Inside a clear box, 96 pipette tips hang from a table until a pipette is pressed into them. Design the table and whatever holds it up. The datum is the centre of the box's inner floor.

1. Tips hang 8 x 12 at 9 mm, seated at height 43.5. Each rests on rib ends that reach 5.47 mm across. Below the seat its body is 4.2 mm, narrowing by 0.125 mm per mm, and it hangs 40.7 mm down. It needs 0.2 to 0.3 mm of play.
2. Pressing brings 40 N a tip, on a column of eight at once.
3. The floor is 119.5 x 82.5 mm inside the walls, which lean out by 1°. It is backed only under a ring 1.2 mm wide, 118.7 x 81.7 mm outside.
4. Each end wall has a window 16.4 mm long, from height 7.4 to 10.2, to hold the table down.
5. If the box is turned over, tips slide out by 13 mm and must drop back.
6. Clear tips must stand out against it.
7. Yearly need: 500,000.

Eight tips at 40 N bend the table with about 3,340 N·mm across its short side. A 2 mm plate can't take that, so walls 16 mm deep cross under it. The two beside a loaded column, with the plate, see 3,340 / 107 = 31 MPa at their lower edges, close enough to PP's yield to need a load test. The same walls form a cell that limits the lean of a tip that has slid up.

Holes narrow from 4.5 to 4.3 mm over 1.5 mm, which follows the tip's body with 0.3 mm of play and leaves the ribs a seat.

The skirt leans out by 2° to end over the backed ring, and a foot centres it with 0.2 mm of play. A barb at each end catches 0.8 mm in the window; the skirt's end wall is its spring.

It is injection moulded in black PP, for contrast. The pads behind the barbs have sides leaning 5°, so the parting can climb them and no slide is needed.

CAD program (build123d, mm):

```python
"""Deck. The origin is the centre of the table's top, 43.5 mm above the box's inner floor.

DECK_TOP and SNAP_Z are heights above the bench, which is 1.8 mm below that floor.
"""

from math import radians, tan
from build123d import *

WALL = 1.2
BOX = BOX_L, BOX_W, BOX_R = 123, 86, 6
HALF_H, EDGE_R, DRAFT = 32, 1.6, 1
PLAY = 0.2  # between mouldings
SHUT_OFF = 5  # draft where the mould's steel shuts on steel
STAND_H = 0.6  # the standing rim keeps a bowed floor off the bench
COLUMNS, ROWS, PITCH = 12, 8, 9  # standard "pitch 9"
HOLE_D, HOLE_MOUTH_D, HOLE_LEAD = 4.3, 4.5, 1.5
DECK, DECK_TOP, DECK_EDGE_R = (112, 75, 4), 45.3, 0.5
SKIRT, STEP_H, SKIRT_DRAFT = (116, 79, 5), 8.5, 2
DECK_T, CELL_H, CELL_WALL, CELL_DRAFT, FOOT_H = 2, 16, 1, 0.5, 1.5
SNAP_L, SNAP_Z, SNAP_H, SNAP_CATCH, SNAP_LAND, SNAP_HOLD, PAD_L = 16, 12, 2.6, 0.8, 0.5, 60, 20
SLOPE = tan(radians(DRAFT))
BASE_H = HALF_H - STAND_H
DECK_H = DECK_TOP - STAND_H - WALL
FLOOR_INSET = WALL + (BASE_H - WALL) * SLOPE
SNAP_X = BOX_L / 2 - WALL - (HALF_H - SNAP_Z) * SLOPE
CREST_Z = SNAP_Z - PLAY - SNAP_CATCH / tan(radians(SNAP_HOLD)) - DECK_TOP


def grown(outline, by):
    """Length, width and corner radius of an outline that is larger all round."""
    length, width, radius = outline
    return length + 2 * by, width + 2 * by, radius + by


def deck_form(inset=0, top=0):
    """The deck as a solid, hanging from its top; with insets, the room under it."""
    skirt_h = DECK_H - STEP_H
    with BuildPart() as form:
        with BuildSketch(Plane.XY.offset(-DECK_H)):
            RectangleRounded(*grown(SKIRT, skirt_h * tan(radians(SKIRT_DRAFT)) - inset))
        extrude(amount=skirt_h - inset, taper=SKIRT_DRAFT)
        fillet(form.edges().group_by(Axis.Z)[-1], DECK_EDGE_R)
        with BuildSketch(Plane.XY.offset(-STEP_H - inset)):
            RectangleRounded(*grown(DECK, (STEP_H + inset) * SLOPE - inset))
        extrude(amount=STEP_H + inset - top, taper=DRAFT)
        fillet(form.edges().group_by(Axis.Z)[-1], DECK_EDGE_R)
    return form.part


def deck_holes():
    """Each narrows through its lead-in to a throat, and is drafted from there down."""
    with BuildPart() as hole:
        with BuildSketch(Plane.XZ):
            Polygon((0, 0), (0, -DECK_T), (HOLE_D / 2 + (DECK_T - HOLE_LEAD) * SLOPE, -DECK_T), (HOLE_D / 2, -HOLE_LEAD),
                    (HOLE_MOUTH_D / 2, 0), align=None)
        revolve(axis=Axis.Z)
    return [place * hole.part for place in GridLocations(PITCH, PITCH, COLUMNS, ROWS)]


foot = grown(BOX, -FLOOR_INSET - PLAY)
root_x, pad_x, crest_x = foot[0] / 2 - WALL, SNAP_X - PLAY, SNAP_X + SNAP_CATCH
top_z = CREST_Z + (SNAP_CATCH + PLAY) / tan(radians(SNAP_HOLD))
with BuildPart() as deck:
    with BuildSketch(Plane.XZ):  # a pad covers the base's window from inside
        Polygon((root_x, FOOT_H - DECK_H), (foot[0] / 2, FOOT_H - DECK_H), (pad_x, top_z), (root_x, top_z), align=None)
    extrude(amount=PAD_L / 2, both=True)
    draft(deck.faces().filter_by(Axis.Y), Plane.XY.offset(CREST_Z), SHUT_OFF)  # the parting climbs its leaning sides
    with BuildSketch(Plane.XZ):  # its barb: the skirt's free end wall is the spring, and a firm pull frees it
        Polygon((root_x, top_z - SNAP_H), (pad_x, top_z - SNAP_H), (crest_x, CREST_Z - SNAP_LAND), (crest_x, CREST_Z),
                (pad_x, top_z), (root_x, top_z), align=None)
    extrude(amount=SNAP_L / 2, both=True)
    mirror(about=Plane.YZ)
    with BuildSketch(Plane.XY.offset(-DECK_H)):  # the foot centres it in the base
        RectangleRounded(*foot)
    extrude(amount=FOOT_H)
    chamfer(deck.edges().group_by(Axis.Z)[0], EDGE_R - WALL)
    add(deck_form())
    with BuildPart(mode=Mode.SUBTRACT):  # a cell for each tip: its walls carry the table and keep a lifted tip upright
        add(deck_form(WALL, DECK_T))
        for grid, wall in (((PITCH, 0, COLUMNS - 1, 1), (CELL_WALL, BOX_W)), ((0, PITCH, 1, ROWS - 1), (BOX_L, CELL_WALL))):
            with BuildSketch(Plane.XY.offset(-DECK_T)):
                with GridLocations(*grid):
                    Rectangle(*wall)
            extrude(amount=-CELL_H, taper=CELL_DRAFT, mode=Mode.SUBTRACT)
    add(deck_holes(), mode=Mode.SUBTRACT)

result = deck.part
```
